A screw is wanted for the joint between a furnace heater's leg and the foot that feeds it current. Two screws hold each leg, and each should clamp with about 2 kN so that the faces stay in contact. The leg stands on a ledge, so the screws carry none of its weight.

Measure from the flat face of the foot where the head bears. The foot is 23 mm thick there, with a 22 mm clear hole. The leg follows from 23 to 63 mm and is tapped M20 x 2.5 right through. Beyond it is a 20 mm gap to the furnace wall, which must stay open because the leg is live.

The heater above runs at up to 1,750 °C, in argon and silicon monoxide at 20 mbar, next to silicon that must stay pure. The joint is made up with a spanner on the bench. Quantity: 400 a year.

Steel would soften here and spoil the silicon, so the screw is graphite, and its sizes follow from a weak, brittle material.

The clamp load on the M20 core is 2,000 N / 225 mm² = 9 MPa. Tightening takes about 0.2 x 2,000 N x 0.02 m = 8 N m.

The shank is 60 mm long. It crosses the 23 mm foot and enters the leg by 37 mm, which spreads the load over many threads. It ends 3 mm inside the leg's outer face, so the gap to the wall stays whole.

The hexagon head is 30 mm across flats. Over the 22 mm hole it bears on about 400 mm², or 5 MPa. It is 13 mm high, which keeps shear at its root to 2,000 / (3.14 x 20 x 13) = 2.4 MPa.

The screw is turned from rod and the flats are milled. A 2.5 mm chamfer at the tip starts the coarse thread without chipping it.

CAD program (FreeCAD, mm):

```python
"""Heater screw."""

import math

import FreeCAD as App
import Part
from FreeCAD import Vector

SCREW_D, SCREW_P, SCREW_L, SCREW_AF, SCREW_HEAD = 20, 2.5, 60, 30, 13  # 8 N m
diameter = SCREW_D
pitch = SCREW_P
length = SCREW_L
across_flats = SCREW_AF
head = SCREW_HEAD

screw = Part.makeCylinder(diameter / 2, length, Vector(0, 0, -length))
tip = [e for e in screw.Edges if abs(e.CenterOfMass.z + length) < 0.01]
screw = screw.makeChamfer(pitch, tip)

corner_radius = across_flats / 2 / math.cos(math.radians(30))
corners = [
    Vector(
        corner_radius * math.cos(math.radians(60 * i)),
        corner_radius * math.sin(math.radians(60 * i)),
        0,
    )
    for i in range(6)
]
hexagon = Part.Face(Part.makePolygon(corners + [corners[0]]))
screw = screw.fuse(hexagon.extrude(Vector(0, 0, head))).removeSplitter()

result = screw
Part.show(result)
```
